- Carries four silicon cells in a row, each 63 x 108 x 0.3 mm at 73 mm pitch, as one flat solar panel on a buoy.
- Datum: the panel's centre. The cells' row is shifted 2 mm toward +x.
- Cells, ribbons and tape stack to 0.8 mm. They are potted in silicone under a clear film that covers the whole panel.
- The ribbons between cells break if a gap opens by more than 0.19 mm. The panel warms by 45 K.
- The two wires leave downward near x = -142, at y = 0 and y = -30.
- The frame's opening is 302 x 127 mm. Foam pads support the long sides, with 98 mm free between them.
- Load: 100 N down on the middle.
- 40 a year, in sun and spray.

Heat picks the material. A clear plastic such as polycarbonate grows about 65 millionths per kelvin, which over one pitch and 45 K opens a gap by some 0.21 mm and breaks the ribbons. Phenolic laminate opens it by about 0.06 mm. It also insulates the cells' backs, which aluminium would not.

The tray is milled from 4 mm sheet, 301 x 126 mm, with 0.5 mm of play to the frame all round. A recess 1 mm deep holds the 0.8 mm stack and leaves 0.2 mm for silicone, so the film lies flat on filling and rim. The rim is 4 mm wide, and the recess has 3 mm corners for the cutter.

The floor is 3 mm thick. If a strip 100 mm wide carries the 100 N over 98 mm, it sees 2,450 N mm, or 16 MPa, which is low for this laminate. Whether the cells survive it is to be tested.

Two 5 mm holes let the wires through.

CAD program (FreeCAD, mm):

```python
"""Backing. The origin is at the panel's centre in x and y, and z = 0 is the floor of the recess."""

import FreeCAD as App
import Part
from FreeCAD import Vector

BACK_L, BACK_W, BACK_T, BACK_RIM, RECESS, RECESS_R = 301, 126, 4, 4, 1, 3
CELL_PITCH = 73
CELL_SHIFT = 2
CELLS = [CELL_SHIFT + (k - 1.5) * CELL_PITCH for k in range(4)]
STRAP_X = -CELL_PITCH / 2 + 0.6  # from its cell's middle
RETURN_END_Y = -30
WIRE_HOLE = 5
WIRE_HOLE_IN = 1.5
TERMINAL_X = CELLS[0] + STRAP_X
WIRE_HOLES = [(TERMINAL_X + WIRE_HOLE_IN, y) for y in (0, RETURN_END_Y)]

backing = Part.makeBox(BACK_L, BACK_W, BACK_T, Vector(-BACK_L / 2, -BACK_W / 2, RECESS - BACK_T))

recess_l, recess_w = BACK_L - 2 * BACK_RIM, BACK_W - 2 * BACK_RIM
recess = Part.makeBox(recess_l, recess_w, RECESS, Vector(-recess_l / 2, -recess_w / 2, 0))
corners = [e for e in recess.Edges if e.BoundBox.ZLength > RECESS / 2]
recess = recess.makeFillet(RECESS_R, corners)
backing = backing.cut(recess)

for x, y in WIRE_HOLES:
    backing = backing.cut(Part.makeCylinder(WIRE_HOLE / 2, BACK_T + 2, Vector(x, y, RECESS - BACK_T - 1)))

result = backing
Part.show(result)
```
